In a robot arm's shoulder joint, one shaft joins motor, brake and reducer. It turns at up to 3,030 rpm, with a peak of 1.5 N m, round a fixed or slowly turning cable tube of 12.5 mm. Positions along the axis, z positive toward the output:

- encoder ring, bore 16 mm, z = -45.5 to -42.5
- brake hub, bore 16 mm with a flat 7.44 mm from the axis, z = -42.5 to -30; holds 1.3 N m
- ball bearings 17 × 26 × 5 mm, at z = -26 to -21 and 36 to 41, each pressed against a shoulder
- magnet ring, bore 40 mm, z = -17 to -1, bonded on
- lip seal for 22 mm, z = 2 to 6
- reducer's wave generator, bore 20 mm with a flat 9.54 mm from the axis, z = 24 to 34.3

The arm joints need 90 a year.

Every neighbour sits on the same axis, so this is a turned piece, in one bar of 42CrMo4. The steel matters at the thin rear end and under the seal's lip.

The cable tube sets the bore at 13 mm, with 0.25 mm of air round it. The diameters then rise from both ends toward the magnet seat, so every ring slides on from its own side: 15.96 mm for encoder and brake, 17.01 mm for the pressed bearings, 19.96 mm for the wave generator, 22 mm for the seal and 39.96 mm for the magnets. A 43 mm collar stops the magnet ring at z = -17. The rear bearing has its own 19.5 mm shoulder, low enough to clear the outer ring.

Flats drive brake and wave generator, since keyways would cut through the wall. Under the brake's flat 0.9 mm of steel remain. At 1.3 N m that sees about 4 MPa, so it holds, but it needs care in clamping.

The part in FreeCAD (millimetres):

```python
"""Big rotor shaft."""

import FreeCAD as App
import Part
from FreeCAD import Vector

BIG = dict(long=29, stack=12, rotor=40)  # size 20
GEAR_Z = 6
STACK_Z = -3
CASE_FLOOR = -21
BRAKE_END = -42
HUB_Z = -30
MOTOR_RING_Z = -42.5
BEARING_BORE = 17
BEARING_W = 5
SHAFT_BORE = 13
SHAFT_END = 16
SEAL_D = 22
CAM_BORE = 20
BRAKE_FLAT, CAM_FLAT = 7.4, 9.5  # from the axis to the flats that drive brake hub and wave generator


def section_points(points):
    """Radius and z of each corner of a round piece, from (diameter, z) or (diameter, z, chamfer)."""
    plain, out = [Vector(p[0] / 2, 0, p[1]) for p in points], []
    for k, (p, at) in enumerate(zip(points, plain)):
        sides = (plain[k - 1], plain[(k + 1) % len(plain)])
        out += [at + (side - at).normalize() * p[2] for side in sides] if len(p) > 2 else [at]
    return out


def half_section(points):
    corners = section_points(points)
    return Part.Face(Part.makePolygon(corners + [corners[0]]))


def block(x0, x1, y0, y1, z0, z1):
    """A box between its limits."""
    return Part.makeBox(x1 - x0, y1 - y0, z1 - z0, Vector(x0, y0, z0))


def shaft_profile(size):
    top, magnet = GEAR_Z + size["long"] + 1, STACK_Z - size["stack"] - 2
    seat, end, cam, rotor = BEARING_BORE + 0.01, SHAFT_END - 0.04, CAM_BORE - 0.04, size["rotor"] - 0.04
    return [(SHAFT_BORE, MOTOR_RING_Z - 3), (end, MOTOR_RING_Z - 3, 0.4), (end, HUB_Z), (seat, HUB_Z, 0.2), (seat, CASE_FLOOR), (19.5, CASE_FLOOR), (19.5, magnet - 2),
            (size["rotor"] + 3, magnet - 2), (size["rotor"] + 3, magnet), (rotor, magnet), (rotor, STACK_Z + 2, 0.5), (SEAL_D, STACK_Z + 2), (SEAL_D, top - 12, 0.5), (cam, top - 12), (cam, top, 0.3),
            (seat, top), (seat, top + BEARING_W, 0.4), (SHAFT_BORE, top + BEARING_W)]


def shaft_flats(size):
    """Height above the axis, start and end of each flat."""
    top = GEAR_Z + size["long"] + 1
    return [(BRAKE_FLAT, BRAKE_END - 5, HUB_Z + 0.5), (CAM_FLAT, top - 11.5, top + 0.5)]


size = BIG

shaft = half_section(shaft_profile(size)).revolve(Vector(0, 0, 0), Vector(0, 0, 1), 360)
for x, z0, z1 in shaft_flats(size):
    shaft = shaft.cut(block(x, SEAL_D / 2, -8, 8, z0, z1))

result = shaft
Part.show(result)
```
